- Job: carries one front motor of a quadcopter. Left and right sides mirror each other.
- Datum: frame centre, x right, y forward, mm.
- Motor axis (145, 100): M3 screws on a 19 mm circle or 16 mm square, body 35 across, shaft clip 7 across below the seat.
- Root: clamped between two flat plates whose edge crosses the arm 129 from the motor. M3 screws at (32.5, 36) and (30.5, 22.5).
- Neighbouring arms meet it on x = 0 and y = 2.
- A board screw, M3 at (15.25, 17.25), stays in place while the arm is changed.
- Load: 25 N upward at the motor. Rise of 3 mm wanted; mass limit 32 g comes first.
- Crashes and damp grass. The shop cannot extract carbon or glass dust.
- 10,000 a year.

Stiffness asks for carbon, but the dust limit rules it out, so the arm is routed from 6 mm phenolic laminate. The shank widens from about 12 mm at the motor toward the root, following the bending moment. At the outer root screw the stress is 6 × 25 × 129 / (19.7 × 6²) = 27 MPa, well inside the sheet's strength. With 7 GPa for the sheet and the shank's taper counted, the rise is about 8.4 mm, so the 3 mm wish is missed. Sheet of 8 mm would still miss it, at 8.4 × (6/8)³ = 3.5 mm, and would pass 32 g.

Four radial slots cover both motor patterns round an 8 mm clip hole. The tip reaches 27 mm beyond the axis, so it strikes before the motor does, and a window lightens it.

The root has flat butting faces with 0.1 mm of play. A 3.4 mm fork, open toward the frame centre, lets the arm slide out past the board screw. Screw holes have lead-ins on both faces, so the same piece turns over for the left side.

CAD program (FreeCAD, mm):

```python
"""Front arm, as on the right side. The origin is on the motor's axis, at the underside; x runs outward along the arm,
32.5 degrees from the frame's x. Motor, root, post and nut are given from the frame centre and turned into place."""

import math
import FreeCAD as App
import Part
from FreeCAD import Vector

M3_CLEAR = 3.2
LEAD_IN = 0.3  # on both faces of each root screw hole
ARM_T = 6
FRONT_MOTOR, FRONT_ANGLE = (145, 100), 32.5
FRONT_POST = (32.5, 36)
FRONT_NUT = (30.5, 22.5)
STACK_Y = 2
STACK_PITCH = 30.5  # standard flight controller square, M3
MOTOR_BORE = 8
MOTOR_CIRCLE, MOTOR_SQUARE = 19, 16  # standard M3 motor patterns: the 19 circle of 28 mm stators, and the 16 square
MOTOR_PAD = [(-22, 5.8, 20), (-8.5, 13.7, 4), (0, 9.8, 7), (8.5, 13.7, 4)]
ARM_TIP = (31.5, 0, 4.5)
TIP_WINDOW = [(9.8, 0, 1.5), (17.3, 5, 3), (27, 0, 2.6), (17.3, -5, 3)]
FRONT_SHANK = [(-80, 6.7, 200)], [(-105, -7.7, 200)]
WAIST_X = 26.5
FRONT_ROOT = [(33, 43.5, 20), (23, 40, 6), (9, 24, 10)], [(30, 14.5, 16)]
ROOT_PLAY, ROOT_BUTT, ROOT_MOUTH, ROOT_R = 0.1, 18, 7, 1  # butting faces and fork
FORK_W = 3.4

Z = Vector(0, 0, 1)


def rounded(corners):
    """A flat face through corners (x, y, radius)."""
    points = [Vector(x, y, 0) for x, y, radius in corners]
    arcs = []
    for i, (x, y, radius) in enumerate(corners):
        corner = points[i]
        back = (points[i - 1] - corner).normalize()
        ahead = (points(i + 1) if False else points[(i + 1) % len(points)]) - corner
        ahead.normalize()
        half = back.getAngle(ahead) / 2
        reach = radius / math.tan(half)
        middle = corner + (back + ahead).normalize() * (radius / math.sin(half) - radius)
        arcs.append((corner + back * reach, middle, corner + ahead * reach))
    edges = []
    for i, (start, middle, end) in enumerate(arcs):
        edges.append(Part.Arc(start, middle, end).toShape())
        edges.append(Part.LineSegment(end, arcs[(i + 1) % len(arcs)][0]).toShape())
    return Part.Face(Part.Wire(edges))


def slot(start, end, width):
    """A flat slot between the centres of its round ends."""
    along = (end - start).normalize() * (width / 2)
    side = Vector(-along.y, along.x, 0)
    return Part.Face(Part.Wire([
        Part.LineSegment(start - side, end - side).toShape(),
        Part.Arc(end - side, end + along, end + side).toShape(),
        Part.LineSegment(end + side, start + side).toShape(),
        Part.Arc(start + side, start - along, start - side).toShape(),
    ]))


SCREW_HOLE = M3_CLEAR / 2, M3_CLEAR / 2 + LEAD_IN  # radius, radius of the 90 degree lead-in
motor = FRONT_MOTOR
angle = FRONT_ANGLE
shank = FRONT_SHANK
root = FRONT_ROOT
post = FRONT_POST
nut = FRONT_NUT

way = math.copysign(1, angle)


def on_arm(x, y, *radius):
    place = App.Rotation(Z, -angle).multVec(Vector(x - motor[0], y - motor[1], 0))
    return (place.x, place.y, *radius)


def from_stack(x, y, *radius):
    return on_arm(x, STACK_Y + way * y, *radius)


butt = [from_stack(ROOT_PLAY, ROOT_BUTT, ROOT_R), from_stack(ROOT_PLAY, ROOT_MOUTH, ROOT_R),
        from_stack(ROOT_MOUTH, ROOT_PLAY, ROOT_R), from_stack(WAIST_X, ROOT_PLAY, ROOT_R)]
inboard = [on_arm(*c) for c in root[0]] + butt + [on_arm(*c) for c in root[1]]
pad = [(x, -y, r) for x, y, r in MOTOR_PAD] + [ARM_TIP] + MOTOR_PAD[::-1]
slot_from, slot_to = MOTOR_CIRCLE / 2, MOTOR_SQUARE / math.sqrt(2)
fork_end, centre = Vector(*from_stack(STACK_PITCH / 2, STACK_PITCH / 2)), Vector(*from_stack(0, 0))
screws = [on_arm(*post), on_arm(*nut)]

arm = rounded(pad + shank[0] + inboard[::int(way)] + shank[1]).extrude(Z * ARM_T)

openings = [rounded(TIP_WINDOW), slot(centre, fork_end, FORK_W)]
for turn in (45, 135, 225, 315):
    outward = App.Rotation(Z, turn).multVec(Vector(1, 0, 0))
    openings.append(slot(outward * slot_from, outward * slot_to, M3_CLEAR))
cuts = [face.extrude(Z * ARM_T) for face in openings]

cuts.append(Part.makeCylinder(MOTOR_BORE / 2, ARM_T))
hole_r, lead_r = SCREW_HOLE
for x, y in screws:
    cuts.append(Part.makeCylinder(hole_r, ARM_T, Vector(x, y, 0)))
    cuts.append(Part.makeCone(lead_r, 0, lead_r, Vector(x, y, 0)))
    cuts.append(Part.makeCone(lead_r, 0, lead_r, Vector(x, y, ARM_T), -Z))

for tool in cuts:
    arm = arm.cut(tool)

result = arm
Part.show(result)
```
